A switch handle has to be padlocked at OFF, and this is the fixed half of that lock. The datum is the handle's axis on the outer face of a 2.5 mm steel wall; the radial line is the one along which the padlock lies at OFF.

The handle carries a channel, 38 mm wide and open at both sides, which swings 50° and comes to rest over the fixed half. Its flanges face each other 25.2 and 46 mm from the axis, and its roof is 32.3 mm off the wall. The padlock passes through 9 mm holes in the flanges, on the radial line, 21 mm off the wall. Behind the wall a hub collar of 20 mm radius turns.

Someone may pull the locked handle with 200 N at 133 mm. The lock must not come off from outside with simple tools. 1,500 a year.

The locked pull is 26.6 N m, or about 700 N at the tab, 38 mm from the axis. An angle of 2.5 mm S235, laser-cut, folded and zinc plated, takes it edgewise. Its foot is riveted behind the wall, and the leg comes out through a slot, so nothing can be unscrewed from outside.

The leg is 29 mm wide. In bending at the wall that gives 700 x 21 / (2.5 x 29² / 6) = 42 MPa. The shackle pulls toward the nearer edge, where 3.5 mm of metal remains beside the 9 mm hole: 700 / (2 x 3.5 x 2.5) = 40 MPa in shear.

The leg stands 37 to 39.5 mm out. The inner flange's corners pass at 31.6 mm, and the leg's own far corner, at 44.7 mm, stays inside the outer flange. It ends 31 mm off the wall, 1.3 under the roof. The foot starts at 20.5 mm, clear of the hub collar.

The model, in FreeCAD:

```python
"""Lock tab."""

import math

import FreeCAD as App
import Part
from FreeCAD import Vector

WALL = 2.5
BRACKET = 2.5
PADLOCK_D, PADLOCK_OUT, TAB_RIVETS = 9, 21, [(27, -1), (27, 14)]

LEFT, RIGHT = 20.5, 39.5
FRONT, WIDE = -8, 29
BOTTOM, TOP = -WALL - BRACKET, 31

# The bend has an inner radius of one thickness.
inner, outer = BRACKET, 2 * BRACKET
bend_x, bend_z = RIGHT - outer, BOTTOM + outer


def on_bend(radius):
    """The middle of the bend's arc."""
    d = radius * math.sqrt(0.5)
    return Vector(bend_x + d, FRONT, bend_z - d)


a = Vector(LEFT, FRONT, BOTTOM)
b = Vector(bend_x, FRONT, BOTTOM)
c = Vector(RIGHT, FRONT, bend_z)
d = Vector(RIGHT, FRONT, TOP)
e = Vector(RIGHT - BRACKET, FRONT, TOP)
f = Vector(RIGHT - BRACKET, FRONT, bend_z)
g = Vector(bend_x, FRONT, BOTTOM + BRACKET)
h = Vector(LEFT, FRONT, BOTTOM + BRACKET)

section = Part.Wire([
    Part.LineSegment(a, b).toShape(),
    Part.Arc(b, on_bend(outer), c).toShape(),
    Part.LineSegment(c, d).toShape(),
    Part.LineSegment(d, e).toShape(),
    Part.LineSegment(e, f).toShape(),
    Part.Arc(f, on_bend(inner), g).toShape(),
    Part.LineSegment(g, h).toShape(),
    Part.LineSegment(h, a).toShape(),
])
tab = Part.Face(section).extrude(Vector(0, WIDE, 0))

# Round the two top corners.
corners = [edge for edge in tab.Edges
           if edge.CenterOfMass.z > TOP - 0.01 and edge.Length < 2 * BRACKET]
tab = tab.makeFillet(5, corners)

holes = [Part.makeCylinder(4.2 / 2, BRACKET + 2, Vector(x, y, BOTTOM - 1))
         for x, y in TAB_RIVETS]
holes.append(Part.makeCylinder(PADLOCK_D / 2, BRACKET + 2,
                               Vector(RIGHT - BRACKET - 1, 0, PADLOCK_OUT), Vector(1, 0, 0)))
tab = tab.cut(holes)

result = tab
Part.show(result)
```
